Along the front edge of a robot's trunk deck, a 340 mm terminal rail must stand upright, facing forward, with its back flush with the edge. The deck is 478 mm wide, between two side frames that are screwed to its edges and stand 4 mm above it. It has three 5.5 mm holes, 15 mm behind its front edge, in the middle and 200 mm to each side; the rail is held by M5 screws 150 mm to each side of the middle, on a line 15 mm above the deck. It carries a dozen terminals and the tug of their wires, and the technician should be able to shift the rail sideways. Two a year will do.

Stock aluminium profile, 30 x 30 mm with an 8 mm slot in each side, does all of this after one saw cut. Its middle line is 15 mm from every face. With the deck's holes 15 mm behind the edge, the front face therefore comes flush with the edge, and the front slot lies 15 mm above the deck, where the rail's screws are.

Slot nuts in the lower slot take the three deck screws, and nuts in the front slot hold the rail. Both can slide, so the rail shifts sideways and no hole has to be drilled or tapped. I cut it to 478 mm, the full width of the deck, so that the outer screws still have 39 mm of profile beyond them. The saw may leave it up to 1 mm short but never long, since a long one would hold the side frames off the deck's edges. The load of terminals and wires is small for this section.

The part in CadQuery (millimetres):

```python
"""Front beam. A length of stock profile with four slots.

It lies along x. The origin is its middle, 15 above the deck and 15 behind the deck's front edge.
"""

import cadquery as cq

DECK_W = 478
SLOT = (8.2, 2.2, 16.4, 9)
SLOT_WALL = 3
SLOT_FLOOR = 8
CORE_BORE = 6.8
FRONT_BEAM = 30


def both_sides(*corners):
    """The corners of a right half, followed by their mirror images."""
    return [*corners, *((-u, v) for u, v in reversed(corners))]


def t_slot():
    """A slot 8 behind its lips, along the whole beam; it opens toward +z."""
    width, lip, room, deep = SLOT
    corners = both_sides(
        (width / 2, 1),
        (width / 2, -lip),
        (room / 2, -lip),
        (room / 2, -lip - SLOT_WALL),
        (SLOT_FLOOR / 2, -deep),
    )
    return (
        cq.Workplane("YZ", origin=(0, 0, FRONT_BEAM / 2))
        .polyline(corners)
        .close()
        .extrude(DECK_W / 2, both=True)
    )


beam = (
    cq.Workplane("XY")
    .box(DECK_W, FRONT_BEAM, FRONT_BEAM)
    .edges("|X")
    .fillet(2)
    .faces(">X")
    .workplane(origin=(0, 0, 0))
    .hole(CORE_BORE)
)
for angle in range(0, 360, 90):
    beam = beam.cut(t_slot().rotate((0, 0, 0), (1, 0, 0), angle))

result = beam
```
